Water in a pool robot leaves upward through an axial impeller, and this part is the channel round it. Heights count from the top of four posts on an 86 mm circle, each with a hole for a 3.5 mm tapping screw. The impeller is 64 mm across, on a 15 mm hub, and its blades work between 13.6 and 24.4 mm. The flow is 10 m³/h and comes in from all sides, through the 20 mm between the posts' tops and a flat cover below. At 44.5 mm an outlet grille begins, with a clear opening 67.6 mm across. The owner must be able to lift the impeller out from above after taking off the grille. It stays under water, in the shade of a hood. 20,000 a year.

The pump needs a small, even gap at the blade tips and a smooth way in. The bore is 66 mm at the throat, which leaves 1 mm, and opens by draft to 66.9 mm at the top. The gap at the blades stays under 1.3 mm, and the 64 mm impeller lifts straight out.

Below the throat the wall curves out to 78 mm on a radius of about 7 mm, so water from the sides turns in without a sharp edge. The way in, 78 x π x 20 = 4,900 mm², is 1.6 times the ring the blades sweep.

The curve runs into a 2.5 mm flange, 97 mm across, with four screw holes over the posts. The tube ends 0.4 mm below the grille, so the two don't fight over height.

It is moulded in ABS, since little sun reaches it through the grille. Two cores meet at the throat, and the wall thins from 3 to 2.1 mm upward.

The part in CadQuery (millimetres):

```python
"""Duct. z counts from the floor under the robot; the posts' tops are at z = 183."""

import cadquery as cq

WALL = 2.5
CLEAR = 3.9
DECK = 240
GRILLE_LOW = DECK - 12.5
DUCT_LOW, DUCT_THROAT, DUCT_TOP, DUCT_R, DUCT_RIM, DUCT_PCD = 183, 190, GRILLE_LOW - 0.4, 33, 48.5, 86

throat, rim = DUCT_THROAT, DUCT_RIM
duct = (
    cq.Workplane("XZ")
    .moveTo(DUCT_R, throat)
    .radiusArc((DUCT_R + 6, DUCT_LOW), -7.1)
    .lineTo(rim, DUCT_LOW)
    .lineTo(rim - 0.1, DUCT_LOW + WALL)
    .lineTo(DUCT_R + 6, DUCT_LOW + WALL)
    .radiusArc((DUCT_R + 3, throat), 5.5)
    .lineTo(DUCT_R + 2.55, DUCT_TOP)
    .lineTo(DUCT_R + 0.45, DUCT_TOP)
    .close()
    .revolve(360, (0, 0, 0), (0, 1, 0))
)

screws = (
    cq.Workplane("XY", origin=(0, 0, DUCT_LOW))
    .polarArray(DUCT_PCD / 2, 45, 360, 4)
    .circle(CLEAR / 2)
    .extrude(WALL)
)

result = duct.cut(screws)
```
